The rim round a delivery robot's tray is what guests see and chairs hit. Datum: the centre of the deck's underside; x forward, y left, z up, in mm.
- The deck inside it is an aluminium plate, 305.6 × 453.6 and 5 thick, with corners of about 9. Large windows leave only 16 of solid edge at front and rear and 12 at the sides, so the rim must stiffen it.
- The formed tray on the deck has its own edge at z = 19, which should stay the highest line for wiping.
- The robot's forearms pass under the rear side, up to z = -14.
- A button case hangs on the right side by two M3 screws, at x = -38 and 6, z = -6.
- People lean on the front edge with up to 200 N.
- Wiped daily with a damp cloth. 200 a year.

A flat bar on edge gives the most stiffness for its weight. At 3 × 28 mm its second moment is 5,490 mm⁴, against about 165 mm⁴ for the deck's own 16 mm edge, so the rim carries the edge load.

The 28 mm run from 12 mm below the deck's underside, 2 mm clear of the forearms, to 16 mm above it, just under the tray's edge. Outside it measures 312 × 460 mm, with 0.2 mm to the deck all round for welding.

One bar is bent to a closed ring with 12 mm corners. Its ends meet with a 1 mm gap in the middle of the rear side, away from the guest, and are welded there. Milling the ring from plate would waste nearly all of it.

Left square, the bar's long edges could cut hands that lean on the rim or wipe it. All four are rounded to a radius of 0.5 mm before the bar is bent, which takes less than 1% of its stiffness.

Alloy 5052-H32 bends without cracking, welds and anodises. Its 3 mm gives the M3 screws six turns, so the two holes are tapped directly.

CAD program (FreeCAD, mm):

```python
"""Tray frame. Here z = 0 is its lower edge, 12 below the deck's underside."""

import FreeCAD as App
import Part
from FreeCAD import Vector

TRAY_X = 278
TRAY_DEPTH = 312
TRAY_WIDTH = 460
TRAY_R = 12
BAND_H = 28
BAND_T = 3
BAND_Z = 860
BAND_GAP = 1
BAND_EDGE_R = 0.5
BUTTON_X = 262
BUTTON_Z = 850
BUTTON_SCREW = (22, 16)
SIDES = (1, -1)


def case_screws():
    return [Vector(BUTTON_X - TRAY_X + s * BUTTON_SCREW[0], -TRAY_WIDTH / 2, BUTTON_Z + BUTTON_SCREW[1] - BAND_Z) for s in SIDES]


def rounded_box(depth, width, r):
    box = Part.makeBox(depth, width, BAND_H, Vector(-depth / 2, -width / 2, 0))
    upright = [e for e in box.Edges if abs(e.CenterOfMass.z - BAND_H / 2) < 0.01]
    return box.makeFillet(r, upright)


band = rounded_box(TRAY_DEPTH, TRAY_WIDTH, TRAY_R)
band = band.cut(rounded_box(TRAY_DEPTH - 2 * BAND_T, TRAY_WIDTH - 2 * BAND_T, TRAY_R - BAND_T))
# the ends meet at the back, and are welded
band = band.cut(Part.makeBox(20, BAND_GAP, BAND_H, Vector(-TRAY_DEPTH / 2 - 10, -BAND_GAP / 2, 0)))

# the long edges are rounded for the hands, before bending; the short ones at the weld stay square
long_edges = [
    e for e in band.Edges
    if abs(abs(e.CenterOfMass.z - BAND_H / 2) - BAND_H / 2) < 0.01 and e.Length > 2 * BAND_T
]
band = band.makeFillet(BAND_EDGE_R, long_edges)

for p in case_screws():
    band = band.cut(Part.makeCylinder(1.5, 10, p - Vector(0, 5, 0), Vector(0, 1, 0)))

result = band
Part.show(result)
```
